Each corner of an indoor quadcopter needs something that meets a wall before the propeller does.

Datum: the motor's axis, x pointing away from the aircraft.
- It lies flat against the underside of the arm's 32 mm round pad. Four M3 screws come up through it into the motor, at radius 8 (45 and 225 degrees) and 9.5 (135 and 315 degrees).
- The motor's 4 mm shaft end passes through on the axis.
- The propeller sweeps a radius of 127 mm. Its outer quarter runs at least 38 mm above the part's top face.
- Side rods are joined by M2 screws at radius 144, 44 degrees to either side of x.
- A 20 N push in any direction must not bring it into the blades.
- 400 a year, no moulds, little weight.

Only the outward side can meet a wall, so an arc of 88 degrees is enough, with its inner edge 16 mm outside the blade tips. Three straight spokes carry it from a 30 mm hub under the pad, and 6.5 mm eyes at the arc's ends take the rods' screws. It is all flat, so a laser cuts it in one piece.

Laminate would bend about ten times as far, so I use 3 mm 7075-T6, anodised. The spokes are 2.5 mm wide and the arc 2 mm, which keeps the piece near 18 g. Pushed straight along its length, with the hub end held and the arc end guided, a spoke buckles only at about 330 N: 2 x π² x 71,000 x 3.9 / 128².

Upward is the weak direction. One spoke alone under 20 N would see 20 x 128 / 3.75 = 680 MPa and stay bent, so the arc must spread the load. That needs a test, with the push at the arc's end too. Fillets of 1.6 mm ease the corners where the spokes meet hub and arc.

The model, in build123d:

```python
"""Guard. Hub, three spokes and arc in one; the origin lies on the motor's axis."""

import math
from build123d import *

M2_HOLE = 2.4
M3_HOLE = 3.4
CORE_PAD_HOLE = 6
MOTOR_HOLES = [(8, 45), (9.5, 135), (8, 225), (9.5, 315)]  # radius and angle: the standard 16 x 19 motor foot, M3
GUARD_R, GUARD_ANGLE, GUARD_T, SPOKE_W, ARC_W, GUARD_HUB_D, GUARD_EYE_D, GUARD_BLEND = 144, 44, 3, 2.5, 2, 30, 6.5, 1.6


def polar(r, angle):
    return r * math.cos(math.radians(angle)), r * math.sin(math.radians(angle))


with BuildPart() as guard:
    with BuildSketch() as plan:
        with BuildLine(mode=Mode.PRIVATE) as path:
            CenterArc((0, 0), GUARD_R, -GUARD_ANGLE, 2 * GUARD_ANGLE)
        SlotArc(path.edge(), ARC_W)
        Circle(GUARD_HUB_D / 2)
        with Locations(*[Rot(0, 0, angle) * Pos(GUARD_R / 2, 0) for angle in (-GUARD_ANGLE, 0, GUARD_ANGLE)]):
            Rectangle(GUARD_R, SPOKE_W)
        with Locations(polar(GUARD_R, GUARD_ANGLE), polar(GUARD_R, -GUARD_ANGLE)):
            Circle(GUARD_EYE_D / 2)
        fillet([v for v in plan.vertices() if abs(v.Y) > 0.1], GUARD_BLEND)
    extrude(amount=GUARD_T)
    Hole(CORE_PAD_HOLE / 2)
    with Locations(*[polar(*hole) for hole in MOTOR_HOLES]):
        Hole(M3_HOLE / 2)
    with Locations(polar(GUARD_R, GUARD_ANGLE), polar(GUARD_R, -GUARD_ANGLE)):
        Hole(M2_HOLE / 2)

result = guard.part
```
